A planetary gearbox in a robot joint needs its fixed internal gear. Three planets roll in it and push it round in either direction.

Heights are from the floor of its seat:

- Seat: 54 H7 bore in an aluminium housing, open to the front. Four keyways at 90°, 4 wide and 1.4 deep with 1.1 mm radii, run from 3.7 to the front.
- A cover's spigot closes the bore at 8.1.
- Planets: 38 teeth, module 0.5, 20° pressure angle, on a radius of 14.25, from 0.5 to 7.5. The sun has 19 teeth.
- Play in the mesh: 0.04 mm, of which the planet's thinning gives 0.02.
- Peak load: 234 N at each planet, 16.7 Nm together, also when the housing is warm.
- The shop can't nitride.
- Needed: 1,500 a year.

The centre distance fixes the teeth: 19 + 2 × 38 = 95. With their roots at 48.75 mm, a wall of 2.6 mm is left inside the seat.

A ring this thin would distort in a quench after cutting. It is therefore turned from 42CrMo4 tube that is already heat-treated, and the teeth are broached last. At 234/(7 × 0.5) = 67 MPa, times a form factor of 3 at most, the roots see about 200 MPa or less, which this steel bears without a hard case.

The two jobs of the outside are split along its 8 mm width. The rear 4 mm is a 53.98 h6 pilot that centres the gear. The front 4 mm has four rounded keys with 0.06 mm of play, which don't disturb that centring.

The ring slides in and is bonded. Aluminium grows away from steel when warm, so the keys take the torque, at 27 MPa.

The part in CadQuery (millimetres):

```python
"""Ring gear. A slip fit, bonded; its keys take the torque."""

from math import acos, atan2, cos, degrees, hypot, pi, radians, sin, tan
import cadquery as cq

LEAD_IN = 0.4
BOND = 0.06
RING_PLAY = 0.02  # rings in or on aluminium slide home, and are bonded with retaining compound for 200 C
Z_GEARS = 24
Z_FLANGE = 32
MOUNT_COUNT = 8
MOUNT_ANGLE = 11.25
RIM_ANGLE = MOUNT_ANGLE + 180 / MOUNT_COUNT
MODULE, PRESSURE_ANGLE, BACKLASH, ROOT_FROM = 0.5, 20, 0.02, 0.9
RING_TEETH = 95
RING_D = 54
REGISTER_D = RING_D - RING_PLAY  # the ring gear's pilot and the front cover's spigot centre the planets in the ring
KEYS, KEY_ANGLE, KEY_W, KEY_H, KEY_L, KEY_R = 4, RIM_ANGLE, 4, 1.4, 4, 1.1  # the ring gear's own keys bear 27 MPa at peak torque
Z_KEY = Z_FLANGE - KEY_L


def polar(radius, angle):
    return radius * cos(radians(angle)), radius * sin(radians(angle))


def spaced(count, start=0):
    return [start + k * 360 / count for k in range(count)]


def flank(teeth, radius, thinner):
    """Angle from the middle of a tooth to its involute flank at that radius."""
    pitch_r, alpha = MODULE * teeth / 2, radians(PRESSURE_ANGLE)
    beta = acos(min(1, pitch_r * cos(alpha) / radius))
    return degrees((pi * MODULE / 2 - thinner) / (2 * pitch_r) + tan(alpha) - alpha - tan(beta) + beta)


def gear_outline(teeth, thinner, above=1, below=1.25):
    """Spur gear with a tooth on +x; above and below the pitch circle in modules. The root is round within the tip clearance."""
    pitch_r = MODULE * teeth / 2
    root, tip = pitch_r - below * MODULE, pitch_r + above * MODULE
    foot = pitch_r - (ROOT_FROM if below > 1 else below) * MODULE
    rise = [(r, flank(teeth, r, thinner)) for r in (foot, pitch_r, tip)]
    step = 360 / teeth
    outline = cq.Workplane("XY").moveTo(*polar(foot, -rise[0][1]))
    for middle in spaced(teeth):
        up, down = ([polar(r, middle + side * a) for r, a in rise] for side in (-1, 1))
        outline = (
            outline.threePointArc(up[1], up[2])
            .threePointArc(polar(tip, middle), down[2])
            .threePointArc(down[1], down[0])
            .threePointArc(polar(root, middle + step / 2), polar(foot, middle + step - rise[0][1]))
        )
    return outline.close()


def ring_teeth_outline():
    return gear_outline(RING_TEETH, -BACKLASH, above=1.25, below=1)


def keyed_outline(play=0):
    """The ring gear's seat with its keyways; less the play, the ring with its keys."""
    seat, end, root = (RING_D - play) / 2, KEY_R - play / 2, KEY_R + play / 2

    # half a key on +x: its round end, and the fillet that touches both the end and the seat
    x, y = RING_D / 2 + KEY_H - KEY_R, KEY_W / 2 - KEY_R
    reach, away = seat + root, hypot(x, y)
    turn = degrees(atan2(y, x) + acos((away**2 + reach**2 - (end + root) ** 2) / (2 * away * reach)))
    fillet_x, fillet_y = polar(reach, turn)
    share = end / (end + root)
    corners = [(x + end, y), (x + (fillet_x - x) * share, y + (fillet_y - y) * share), polar(seat, turn)]
    top, touch, foot = [(hypot(u, v), degrees(atan2(v, u))) for u, v in corners]

    outline = cq.Workplane("XY").moveTo(*polar(top[0], KEY_ANGLE - top[1]))
    for middle in spaced(KEYS, KEY_ANGLE):
        outline = outline.lineTo(*polar(top[0], middle + top[1]))
        for r, a in (touch, foot):
            outline = outline.tangentArcPoint(polar(r, middle + a), relative=False)
        for r, a in (foot, touch, top):
            outline = outline.tangentArcPoint(polar(r, middle + 360 / KEYS - a), relative=False)
    return outline.close()


width, pilot = Z_FLANGE - Z_GEARS, Z_KEY - Z_GEARS
ring = cq.Workplane("XY").circle(REGISTER_D / 2).extrude(pilot).faces("<Z").edges().chamfer(LEAD_IN)
ring = ring.union(keyed_outline(BOND).extrude(KEY_L).translate((0, 0, pilot)))
ring = ring.cut(ring_teeth_outline().extrude(width))

result = ring
```
